I need the foot of a welding robot's pedestal. A 220 mm square steel column with 8 mm walls is welded upright on its middle. Take that middle as the origin, with x and y parallel to the column's sides.

The foot stands on a concrete shop floor and is held by M20 anchors, which the fitters drill through it once it is in place. It has to stay inside 600 mm square. The robot weighs 300 kg in all and tilts the column with up to 5,500 N m at the floor, in any direction, reversing many times an hour: 2,770 come from the drive of its shoulder, and the rest from the swinging arm's push of about 2.6 kN on the shoulder, 1,030 mm above the floor. An earth wire with an M6 stud lands on the top at x 60, y 150. Expect spatter, dust and boots. We build 200 a year.

The plate has to spread 5,500 N m into the anchors without bending, and take a weld. Mild steel S235, 20 mm thick and laser cut to 500 mm square, does both.

Four 22 mm holes on a 430 mm square suit M20 anchors and leave 24 mm of steel to the edge. Tilted squarely, a pair of anchors takes 5,500/0.43 = 12.8 kN; tilted over a corner, one takes 5,500/0.61 = 9.0 kN. From the anchors to the column's face is 105 mm, so the plate sees 12,800 × 105/(500 × 20²/6) = about 40 N/mm², and 51 over a corner.

The earth thread is M6, 14 mm deep and blind, so no damp comes up through it. It lies 37 mm clear of the column. Corners are rounded to 10 mm, and the top edge and the mouths of the anchor holes are chamfered 0.5 mm. The plate is painted after welding, with the column on it.

The part in build123d (millimetres):

```python
"""Floor plate."""

import math
from types import SimpleNamespace as Sizes
from build123d import *

def grid_of(across, along, at=(0, 0)):
    return [(at[0] + i * across / 2, at[1] + k * along / 2) for i, k in ((-1, -1), (1, -1), (1, 1), (-1, 1))]


def square(size, r, at=(0, 0)):
    return [(*p, r) for p in grid_of(size - 2 * r, size - 2 * r, at)]


LEAD = 0.5  # lead-in chamfer
PITCH = {3: 0.5, 4: 0.7, 5: 0.8, 6: 1, 8: 1.25, 10: 1.5, 12: 1.75, 16: 2}
FLOOR_PLATE, FLOOR_CORNER, PLATE_T, ANCHOR_GRID, ANCHOR_HOLE = 500, 10, 20, 430, 22
ANCHORS = grid_of(ANCHOR_GRID, ANCHOR_GRID)
FLOOR_EARTH = (60, 150)


def point(axis, level, u=0, v=0):
    return Vector({"X": (level, u, v), "Y": (u, level, v), "Z": (u, v, level)}[axis[-1]])


def sign(side):
    return -1 if side[0] == "-" else 1


def planes(side, level, places):
    """Work planes at these places that look toward a side such as "-Y"."""
    return [Plane(point(side, level, *at), x_dir=point(side, 0, 1, 0), z_dir=point(side, sign(side))) for at in places]


def chamfered(profile):
    """The corners (diameter, level) of a turned profile; a third size on a corner is its chamfer, or, if negative, the radius of a square corner."""
    corners = []
    for before, corner, after in zip(profile[-1:] + profile, profile, profile[1:] + profile):
        for d, level, *_ in (before, after) if len(corner) > 2 else ():
            part = abs(corner[2]) / math.hypot((d - corner[0]) / 2, level - corner[1])
            corners.append((corner[0] + (d - corner[0]) * part, corner[1] + (level - corner[1]) * part))
        corners += [corner] * (len(corner) == 2)
    return corners


def spun(profile, axis="Z", at=(0, 0)):
    place = lambda d, level: point(axis, level, at[0] + d / 2, at[1])
    radii = {corner[:2]: -corner[2] for corner in profile if len(corner) > 2 and corner[2] < 0}
    half = Face(Wire.make_polygon([place(*corner) for corner in chamfered([corner[:2] if corner[:2] in radii else corner for corner in profile])]))
    for corner, radius in radii.items():
        half = half.fillet_2d(radius, half.vertices().sort_by_distance(place(*corner))[:1])
    return Solid.revolve(half, 360, Axis(point(axis, 0, *at), point(axis, 1)))


CUTS = []


def note(kind, name, side, level, **sizes):
    CUTS.append(Sizes(kind=kind, name=name, side=side, level=level, **sizes))


def sink(side, level, places, profile):
    with Locations(*planes(side, level, places)):
        add(spun(profile), mode=Mode.SUBTRACT)


def drill_point(d, depth, angle=140):
    return [(d, -depth), (0, -depth - d / 2 / math.tan(math.radians(angle / 2)))]


def bevelled(name, side, level, edge):
    """A plate's face is chamfered round its outline."""
    note("bevel", name, side, level, circles=edge, size=LEAD)
    chamfer(faces().sort_by(Axis((0, 0, 0), point(side, sign(side))))[-1].outer_wire().edges(), LEAD)


def countersunk(name, side, level, places, d, depth):
    """A drilled hole with a chamfered mouth."""
    note("sink", name, side, level, places=places, d=d, depth=depth, size=LEAD)
    sink(side, level, places, [(0, 0), (d + 2 * LEAD, 0), (d, -LEAD), *drill_point(d, depth)])


def tapped(name, side, level, places, m, depth, pitch=None, hole=0):
    pitch = pitch or PITCH[m]
    hole = max(hole, depth + 2 * pitch)
    note("tap", name, side, level, places=places, d=m, depth=depth, pitch=pitch, hole=hole)
    sink(side, level, places, [(0, 0), (m, 0), (m, -depth), (m - pitch, -depth), *drill_point(m - pitch, hole)])


with BuildPart() as plate:
    with BuildSketch():
        RectangleRounded(FLOOR_PLATE, FLOOR_PLATE, FLOOR_CORNER)
    extrude(amount=PLATE_T)
    bevelled("top face", "+Z", PLATE_T, square(FLOOR_PLATE, FLOOR_CORNER))
    countersunk("anchor holes", "+Z", PLATE_T, ANCHORS, ANCHOR_HOLE, PLATE_T + 1)
    tapped("earth stud", "+Z", PLATE_T, [FLOOR_EARTH], 6, 14)

result = plate.part
```
